- This is the upper half of the clamp that holds the inner end of a drone's arm, a 25 mm carbon tube.
- Datum: a point on the tube's axis, x outward along the arm, z up.
- Below: a saddle for the tube's lower half, with M3 threads at x = 0 and x = 8, y = ±16. Its upper face is 0.5 mm below the axis.
- Above: the deck, its underside at z = 14. It has 3.4 mm holes over the threads at x = 0, and 4.5 mm key holes over those at x = 8.
- The clamp must stay on its saddle while the deck is off, and be tightened with the deck on.
- The arm is pushed in from outside after the hub is closed.
- Load: 2.4 kN upward in a hard landing.
- Room: x from -8 to 16, y ±25.
- 800 a year.

Two pairs of threads allow two jobs. The screws at x = 8 hold this half to its saddle when the deck is off. The bolts at x = 0 come down through the deck and tie all three together.

The M3 cap heads sit in 6 mm counterbores, 3.5 mm deep. A 3 mm head then lies 0.5 mm below the deck, and a key reaches it through the deck's hole.

The block is 16 mm long, which holds both pairs 8 mm apart, and 40 mm wide. Its lower face stops 0.5 mm above the axis, so a 1 mm gap to the saddle lets the screws squeeze the tube. The bore opens from 25 to 27 mm over the last 1 mm at each end, so the arriving arm lifts the slack clamp and doesn't catch.

Under 2.4 kN the 25 x 14 mm seat sees about 7 MPa, easy for 6061. It is milled from a block, with bore, holes and counterbores as plain cuts.

The part in CadQuery (millimetres):

```python
"""Inner clamp. Two screws of its own keep it on the saddle while the deck is off, and are reached through the deck when that is on"""

import cadquery as cq

SIDES = (1, -1)
M3_CLEAR = 3.4
TUBE_D = 25
CLAMP_T, CLAMP_W, CLAMP_BOLTS = 8, 40, 32
CLAMP_SPLIT = 1  # left open, so that the bolts squeeze the tube
CLAMP_LEAD_IN = 1
INNER_CLAMP_T = 16
CLAMP_SCREW_SUNK = 3.5
CLAMP_SCREW_SEAT = 6
HUB_GAP = 28
BOLT_HOLES, SCREW_HOLES = ([(x, side * CLAMP_BOLTS / 2) for side in SIDES] for x in (0, INNER_CLAMP_T - CLAMP_T))


def clamp_half(thickness=CLAMP_T):
    """Half of a split clamp; the tube lies along x. A slack half rides up on the nose of the arm as that is pushed in."""
    near, far, mouth = -CLAMP_T / 2, thickness - CLAMP_T / 2, TUBE_D + 2 * CLAMP_LEAD_IN
    bore = (
        cq.Workplane("XY")
        .polyline([
            (near, 0),
            (near, mouth / 2),
            (near + CLAMP_LEAD_IN, TUBE_D / 2),
            (far - CLAMP_LEAD_IN, TUBE_D / 2),
            (far, mouth / 2),
            (far, 0),
        ])
        .close()
        .revolve(360, (0, 0, 0), (1, 0, 0))
    )
    return (
        cq.Workplane("XY")
        .box(thickness, CLAMP_W, (HUB_GAP - CLAMP_SPLIT) / 2, centered=(False, True, False))
        .translate((near, 0, CLAMP_SPLIT / 2))
        .cut(bore)
    )


result = (
    clamp_half(INNER_CLAMP_T)
    .faces(">Z")
    .workplane(origin=(0, 0, HUB_GAP / 2))
    .pushPoints(BOLT_HOLES)
    .hole(M3_CLEAR)
    .pushPoints(SCREW_HOLES)
    .cboreHole(M3_CLEAR, CLAMP_SCREW_SEAT, CLAMP_SCREW_SUNK)
)
```
